The ball screw that drives a climbing robot along its stroke pushes with up to 1,800 N either way, and this block must pass that into a 6 mm aluminium chassis plate, which may be drilled to suit. The screw's axis lies 45 above the plate; measured along it from the carriage's farthest reach, two angular-contact bearings, 8 × 22 × 7 each, sit from 6.2 to 20.2, held by a 2 mm cover with four M3 screws on a 14 mm radius at 45°, with the bearings 0.2 proud for it to clamp. Beyond lie a coupling guard, 40 across, from 20.5 on, and the motor's plate at 60; 100 blocks a year are needed, and their place must repeat after service.

The push acts 45 above the plate and tips the block with 1,800 × 0.045 = 81 N m. On an upright 18 thick with one pair of screws 9 mm from its edge, each screw would see 4.5 kN. A heel fixes that. It runs back under the coupling guard to 53, 16 high, and carries a second pair of M5 screws 36 behind the first, so each sees 81,000 / 72 = 1.1 kN. It clears the guard by 9 and has an 8 mm fillet at the upright.

One seat, bored 13.8 deep to a light press fit, takes both bearings in line and leaves them 0.2 proud. Behind it a shoulder 4.2 thick, with an 18 mm hole, takes thrust the other way.

Two 4 mm dowels between the screws keep its place. The block is milled from 6061, 32 wide.

The part in build123d (millimetres):

```python
"""Thrust block. Z = 0 is the plate's top; Y = 0 is the middle of the upright, 11 beyond the carriage's farthest reach, and Y runs towards the motor."""

import math
from build123d import *

UP = (0, 0, 1)
DOWN = (0, 0, -1)
AFT = (0, 1, 0)
HANGING = (Align.CENTER, Align.CENTER, Align.MAX)
PITCH = {3: 0.5, 4: 0.7, 5: 0.8, 6: 1, 8: 1.25, 12: 1.75}  # ISO metric coarse
LEAD_IN = 0.5
TIGHT = 0.02
BEARING_FIT = 0.01
NIP = 0.2  # a clamped bearing stands so far proud of its seat, so that the cover bears on it
B608 = (8, 22, 7, 12.5)
DOWEL_D, DOWEL_L = 4, 12  # two locate the block, and take its thrust


def polar(r, angle, centre=(0, 0)):
    return centre[0] + r * math.cos(math.radians(angle)), centre[1] + r * math.sin(math.radians(angle))


def circle_of(r, count, start=0):
    return [polar(r, start + 360 * k / count) for k in range(count)]


def moved(points, to):
    return [(u + to[0], v + to[1]) for u, v in points]


def flip(point):
    return (-point[0], *point[1:])


def whole(half):
    return [*half, *map(flip, half[::-1])]


CUP_H, FOOT_T = 20, 8
LIFT_UP = 20
FOOT_TOP = CUP_H + FOOT_T
CHASSIS_Z, CHASSIS_T = FOOT_TOP + LIFT_UP, 6
FLOOR = CHASSIS_Z + CHASSIS_T
SCREW_Z = 99
THRUST_L = 18
PEDESTAL_W = 32
PEDESTAL_SCREW = 11
THRUST_HEEL, THRUST_HEEL_H = 36, 16  # a second pair of screws stands so far behind the first: 1800 N of thrust pulls 1.1 kN on each
THRUST_PAIR = 2 * B608[2]
COVER_SCREWS = circle_of(14, 4, 45)


def seats(points, out=UP):
    """A place at each point, with its Z pointing out of the face."""
    return [Plane(p, z_dir=out).location for p in points]


def at_z(points, z, out=UP):
    return seats([(x, y, z) for x, y in points], out)


def at_y(points, y, out=AFT):
    return seats([(x, y, z) for x, z in points], out)


def outline(points, plane=Plane.XY):
    """A sketch through the points; a third number rounds that corner."""
    with BuildSketch(plane) as sketch:
        Polygon(*(p[:2] for p in points), align=None)
        for u, v, r in (p for p in points if len(p) == 3):
            fillet(sketch.vertices().sort_by_distance((u, v, 0))[0], r)
    return sketch.sketch


def drill(places, d, depth, lead_in=0):
    with Locations(*places):
        Cylinder(d / 2, depth, align=HANGING, mode=Mode.SUBTRACT)
        if lead_in:
            Cone(d / 2, d / 2 + lead_in, lead_in, align=HANGING, mode=Mode.SUBTRACT)


def tap(places, size, depth):
    """A blind thread, with its core hole three pitches deeper."""
    drill(places, size, depth)
    drill(places, size - PITCH[size], depth + 3 * PITCH[size])


def dowel_holes(points):
    drill(at_z(points, 0, DOWN), DOWEL_D - TIGHT, DOWEL_L / 2 + 1.5)


THRUST_SCREWS, THRUST_DOWELS = [*whole([(PEDESTAL_SCREW, 0)]), *whole([(PEDESTAL_SCREW, THRUST_HEEL)])], whole([(PEDESTAL_SCREW, THRUST_HEEL / 2)])

half, heel, z = THRUST_L / 2, THRUST_HEEL + 6, SCREW_Z - FLOOR
with BuildPart() as housing:
    extrude(outline([(-half, 0), (heel, 0), (heel, THRUST_HEEL_H), (half, THRUST_HEEL_H, 8), (half, z + PEDESTAL_W / 2), (-half, z + PEDESTAL_W / 2)], Plane.YZ), PEDESTAL_W / 2, both=True)
    drill(at_y([(0, z)], half), B608[1] - 4, THRUST_L)
    drill(at_y([(0, z)], half), B608[1] - BEARING_FIT, THRUST_PAIR - NIP, LEAD_IN)
    tap(at_y(moved(COVER_SCREWS, (0, z)), half), 3, 7)
    tap(at_z(THRUST_SCREWS, 0, DOWN), 5, 11.5)
    dowel_holes(THRUST_DOWELS)

result = housing.part
```
